The 40 W suction fan of a floor robot blows out through a grille in the robot's right side, and the air should leave slowly enough not to stir up dust. From the robot's centre at floor level, the fan's spout ends 98 mm to the right; it is 16 mm wide and 18 mm high outside (13 x 14 mm inside), centred 66 mm rearward and 36 mm up. The grille lies in a side wall of about 160.5 mm inside radius, its twelve slots, each about 2.5 x 22 mm, spread from 53.8 to 76.2 mm rearward and from 26.7 to 72.8 mm up, while neighbours limit the room to 50.2 to 78.8 mm rearward and 23 to 77 mm up. Build 30,000 a year.

Slower air needs a larger section, and the room allows height more than width. The duct grows from the spout's 13 x 14 mm passage to a mouth of about 23.8 x 46.9 mm inside, about six times the area, which covers all the slots. The slots leave only about 660 mm² of it open, 3.6 times the spout's passage, so the air speeds up again there: even if it spreads evenly, it leaves at over a quarter of its speed in the spout.

It is moulded in ABS with 1.6 mm walls, only 1.3 mm thick in the sloping top, and drawn along its length: outside it only widens toward the mouth, and inside two cores meet at the socket's shoulder. A socket 6 mm deep slips over the spout, with 0.12 mm a side for adhesive at its rim and 0.06 mm at the spout's end. The far end is cut to the robot's curve and stops about 0.2 mm short of the wall. The shoulder, 1 mm thick, reaches 0.8 mm in over the spout's end, clear of its passage, and sets the depth and with it that gap. In a plain socket nothing would stop the spout: the duct could slip about 4 mm too far, up to the fan's casing, unless a gluing fixture held it.

The flare is only 36 mm long, so its top rises at almost 40 degrees. Air won't follow such a slope fully and will leave faster through the lower slots. Run on to the wall, the flare would still rise at about 34 degrees, so one that the air would follow has no room here, and the outflow should be measured on first samples.

CAD program (build123d, mm):

```python
"""Exhaust duct. Slows the fan's air and lets it out sideways, away from the floor."""

from build123d import *

ADD, CUT, KEEP = Mode.ADD, Mode.SUBTRACT, Mode.INTERSECT
DRAFT = 1
DEEP_DRAFT = 0.5
WALL = 2.2
GLUE = 0.06
ROBOT_R = 165
REAR_R = 162.7
BELLY = 10
DECK_UNDER = 80
FAN = (-60, 48)
FAN_TOP = 47
FAN_SPOUT, SPOUT_X = (FAN[1] + 10, FAN[1] + 26, 27, FAN_TOP - 2), FAN[0] - 38  # y and z; its end
EXHAUST = (51, 78.4, 24.5, 75)
ACROSS = Plane.YZ


def pull(sketch, z0, z1, angle=DRAFT, mode=ADD, on=Plane.XY):
    """Extrudes a sketch from level z0 to z1; its sides lean in by the draft angle."""
    prisms = []
    for face in sketch.faces():
        prism = Solid.extrude(Pos(0, 0, z0) * face, (0, 0, z1 - z0))
        if angle:
            sides = [side for side in prism.faces() if abs(side.normal_at().Z) < 0.5]
            prism = prism.draft(sides, Plane((0, 0, z0), z_dir=(0, 0, z1 - z0)), angle)
        prisms.append(on.location * prism)
    add(prisms, mode=mode)


def flare(sections, on, mode=ADD):
    """Lofts through rectangles, each (level, box, corner radius)."""
    faces = []
    for level, (x0, x1, y0, y1), r in sections:
        with BuildSketch() as plan:
            with Locations(((x0 + x1) / 2, (y0 + y1) / 2)):
                RectangleRounded(x1 - x0, y1 - y0, r) if r else Rectangle(x1 - x0, y1 - y0)
        faces.append(on.offset(level).location * plan.sketch.face())
    loft(faces, ruled=True, mode=mode)


def grown(box, by):
    return box[0] - by, box[1] + by, box[2] - by, box[3] + by


def posts(spots, d, z0, z1, angle=DRAFT, mode=ADD, on=Plane.XY):
    """Round pads, d across at level z0."""
    with BuildSketch() as plan:
        with Locations(*spots):
            Circle(d / 2)
    pull(plan.sketch, z0, z1, angle, mode, on)


O = [(0, 0)]


def duct_form(inset):
    """The exhaust duct, or the room in it: a socket on the fan's spout, a flare, and a straight mouth."""
    neck, mouth = grown(FAN_SPOUT, 1.6 + GLUE - inset), grown(EXHAUST, -inset)
    with BuildPart() as form:
        flare([(SPOUT_X + 6, neck, 0), (SPOUT_X, grown(neck, 0.06), 0), (-134, grown(mouth, -0.3), 0), (-ROBOT_R, mouth, 0)], ACROSS)
    return form.part


with BuildPart() as part:
    add(duct_form(0))
    add(duct_form(1.6), mode=CUT)
    # A shoulder stops the spout: the neck is filled, then opened as a socket from its rim and as a passage toward the mouth
    filled, passage = grown(FAN_SPOUT, 1.2), grown(FAN_SPOUT, -0.8)
    flare([(SPOUT_X + 6, filled, 0), (SPOUT_X - 1, filled, 0)], ACROSS)
    flare([(SPOUT_X + 6, grown(FAN_SPOUT, GLUE + 0.06), 0), (SPOUT_X, grown(FAN_SPOUT, GLUE), 0)], ACROSS, CUT)
    flare([(SPOUT_X + 1, passage, 0), (SPOUT_X - 2, grown(passage, 0.05), 0)], ACROSS, CUT)
    posts(O, 2 * (REAR_R - WALL - 0.2), DECK_UNDER, BELLY, DEEP_DRAFT, KEEP)

result = part.part
```
